On a tank-cleaning crawler, an arm with the suction head stands on two towers above the hull. This part carries the towers between the hull's two side plates. Datum: x from the middle, y ahead of the drive axle, z = 0 where the towers stand.

- Tower feet: M5 screws at x = ±8.5, y = 46.5 and 73.5.
- Camera mast, 0.5 kg, on the same level: M5 screws at x = -51, y = 48.5 and 68.5.
- Side plates: inner faces at x = ±69, front ends at y = 63, M5 screws at y = 19 and 56, z = -5.
- Hull's crown at z = -11.5; nothing may touch it.
- Carrying handles fill x = 38.5 to 53.5 on both sides, back from y = 38.
- The arm brings a pitching moment of 20 N m.
- Light; fresh water; 150 a year.

Everything lies on one level, so a flat plate does it: 10 mm 6061-T6, cut to outline, then drilled and tapped. That leaves 1.5 mm over the hull. It also gives the M5 threads in its edges 2.5 mm of metal above and below.

The main strip runs from y = 40 to 80, 2 mm clear of the handles. Two ears reach back beside them to y = 12, with 2.5 mm to spare. At the rounded corners between strip and ears, 1.1 mm is left. They set the side screws 37 mm apart, so half of the pitching moment loads each with 10 / 0.037 = 270 N.

Two windows, 16 x 24 mm, save weight. In the 8 mm strips beside them, 10 N m over 32 mm is 312 N, which bends a 16 mm long strip to 312 x 8 / (8 x 10² / 6) = 19 MPa. The weakest place is the root of each ear, 21 mm ahead of its rear screw: 270 N bends its 13 mm width to 270 x 21 / (13 x 10² / 6) = 26 MPa, about a tenth of the alloy's yield strength.

Tower and mast holes are threaded right through, so no nuts are needed in the gap over the hull.

The model, in CadQuery:

```python
"""Arm bridge. Here z = 0 is its underside; the towers stand on its top, at z = 10."""

import cadquery as cq

PITCH = {2: 0.4, 2.5: 0.45, 3: 0.5, 4: 0.7, 5: 0.8, 6: 1}
TOOL_BOSS_X = 69
PLATE_FRONT = 63
BRIDGE_YS = (40, 80)
BRIDGE_T = 10
BRIDGE_EAR = (56, 12)
BRIDGE_ROWS = (BRIDGE_YS[0] + 6.5, BRIDGE_YS[1] - 6.5)
EAR_ROWS = (BRIDGE_EAR[1] + 7, PLATE_FRONT - 7)
BRIDGE_WINDOW, BRIDGE_WINDOW_X = (16, 24, 5), 35
BRIDGE_TAP = 8.5
FOOT_SCREW_X = 8.5
MAST_FOOT_X = -54


def drill_depth(d, depth):
    return depth + 2 * PITCH[d]


def tapped(d, depth):
    """A blind tapped hole from z = 0 down, drilled deeper than its thread."""
    core, deep = round(d - PITCH[d], 2) / 2, drill_depth(d, depth)
    return (
        cq.Workplane("XZ")
        .polyline([(0, 0), (d / 2, 0), (d / 2, -depth), (core, -depth), (core, -deep), (0, -deep - 0.364 * core)])
        .close()
        .revolve(360, (0, 0, 0), (0, 1, 0))
    )


FOOT_SCREWS = [(s * FOOT_SCREW_X, y) for s in (1, -1) for y in BRIDGE_ROWS]
MAST_SCREWS = [(MAST_FOOT_X + 3, BRIDGE_ROWS[0] + 2), (MAST_FOOT_X + 3, BRIDGE_ROWS[1] - 5)]

(back, front), (ear_x, ear_y) = BRIDGE_YS, BRIDGE_EAR
# x, y and corner radius
right = [(ear_x, back, 5), (ear_x, ear_y, 2), (TOOL_BOSS_X, ear_y, 1), (TOOL_BOSS_X, PLATE_FRONT, 3), (50, front, 8)]
corners = right + [(-x, y, r) for x, y, r in right[::-1]]

bridge = cq.Workplane("XY").polyline([(x, y) for x, y, r in corners]).close().extrude(BRIDGE_T)
for x, y, r in corners:
    bridge = bridge.edges(cq.selectors.NearestToPointSelector((x, y, BRIDGE_T / 2))).fillet(r)

bridge = (
    bridge.faces(">Z")
    .workplane(origin=(0, 0, BRIDGE_T))
    .pushPoints(FOOT_SCREWS + MAST_SCREWS)
    .hole(5)
)

window_w, window_h, window_r = BRIDGE_WINDOW
windows = (
    cq.Workplane("XY")
    .pushPoints([(s * BRIDGE_WINDOW_X, sum(BRIDGE_YS) / 2) for s in (1, -1)])
    .rect(window_w, window_h)
    .extrude(BRIDGE_T)
    .edges("|Z")
    .fillet(window_r)
)
bridge = bridge.cut(windows)

for s in (1, -1):
    tap = tapped(5, BRIDGE_TAP).rotate((0, 0, 0), (0, 1, 0), s * 90)
    for y in EAR_ROWS:
        bridge = bridge.cut(tap.translate((s * TOOL_BOSS_X, y, BRIDGE_T / 2)))

result = bridge
```
